Two swing arms of a patrol robot pivot on one cross shaft, and the shaft has to be put in from below, between finished chassis walls. I need the piece that then holds each of its ends from outside.

Measure from the robot's middle, along the shaft. The shaft is 20 mm in diameter, ends at 233.5 and has an M10 thread in its end. The last bearing's inner ring, 20 bore, ends at 230. The wall lies from 235 to 238, with a 26.3 hole and an M5 nut 21 to each side of it. The piece must carry the shaft and let one end screw clamp the whole row of inner rings and spacers.

Expect about 1 kN across the shaft and 500 N along it, with road spray. Nothing may stand out more than 15 from the wall, because of the tyre. We need 160 a year.

The shaft can't pass through the walls, so this piece reaches in for it: a 26 mm spigot through the wall's hole, with a 54 mm flange, 3 thick, outside. It is turned from C45 and plated with zinc-nickel, 8 µm thick. Spigot and socket are cut in one chucking, so that they run true to each other.

Blackening is too little against road spray: the flange would rust, and the socket could rust fast to the shaft. The plating takes 0.016 of the socket's 0.05 play and leaves 0.034, so the shaft still slides in. Its end is bare steel, and goes in greased.

The socket is turned 20.05 wide and 4.5 deep, while the shaft enters only 3.5. That last millimetre matters: the M10 screw pulls the spigot's end against the bearing ring, and never bottoms on the shaft. An 11 mm hole lets the screw through.

The short grip is the price of fitting from outside. Less the lead-ins, about 2.5 mm of it bears, so 1,000 / (20 x 2.5) = 20 MPa, which is low for this steel. Two 5.5 holes, at 21 each side, take the screws that hold the flange to the wall.

CAD program (build123d, mm):

```python
"""End spacer. Its socket is deeper than the shaft's end, so that the end screw clamps all inner rings and spacers."""

from build123d import *

def grid(xs, ys):
    return [(x, y) for y in ys for x in xs]


def pair(half, middle=0):
    return middle - half, middle + half


PLATE = 3
LEAD_IN = 0.5
CLEAR = {2.5: 2.9, 3: 3.4, 4: 4.5, 5: 5.5, 6: 6.6, 10: 11}
ARM_X = 220
ARM_T = 10
PIVOT_BEARING = (20, 42, 12)
CHASSIS_X = 238
WALL_X = CHASSIS_X - PLATE
SHAFT_END, END_SPACER_D, END_FLANGE, END_SCREWS = WALL_X - 1.5, 26, CHASSIS_X + PLATE, grid(pair(21), [0])
END_SPACER_OUTSIDE = [(END_SPACER_D, ARM_X + ARM_T, CHASSIS_X), (54, CHASSIS_X, END_FLANGE)]
# Sizes are before plating, which takes 0.016 of the socket's 0.05 play
END_SPACER_INSIDE = [(PIVOT_BEARING[0] + 0.05, ARM_X + ARM_T, SHAFT_END + 1), (CLEAR[10], SHAFT_END + 1, END_FLANGE)]
CUT = Mode.SUBTRACT


def boss(d, start, end, spots=((0, 0),), plane=Plane.XY, mode=Mode.ADD):
    with BuildSketch(plane.offset(start)) as rounds:
        with Locations(*spots):
            Circle(d / 2)
    extrude(rounds.sketch, end - start, mode=mode)


def holes(d, start, end, spots=((0, 0),), plane=Plane.XY):
    boss(d, start, end, spots, plane, CUT)


def spun(corners, mode=Mode.ADD):
    """An outline of (radius, z) revolved about z."""
    with BuildSketch(Plane.XZ) as section:
        Polygon(*corners, align=None)
    revolve(section.sketch, Axis.Z, mode=mode)


def stepped(steps, side=1):
    """The (radius, z) line of steps (diameter, from, to), with a lead-in on each edge; side -1 is a bore."""
    line = []
    for k, (d, start, end) in enumerate(steps):
        for z, way, other in ((start, 1, k - 1), (end, -1, k + 1)):
            rise = side * (d - steps[other][0]) / 2 if 0 <= other < len(steps) else d
            edge = [(d / 2 - side * LEAD_IN, z), (d / 2, z + way * LEAD_IN)] if rise > LEAD_IN else [(d / 2, z)]
            line += edge[::way]
    return line


def turned(outside, inside=None):
    bore = stepped(inside, -1) if inside else [(0, outside[0][1]), (0, outside[-1][2])]
    spun(stepped(outside) + bore[::-1])


with BuildPart() as spacer:
    turned(END_SPACER_OUTSIDE, END_SPACER_INSIDE)
    holes(CLEAR[5], CHASSIS_X, END_FLANGE, END_SCREWS)

result = spacer.part
```
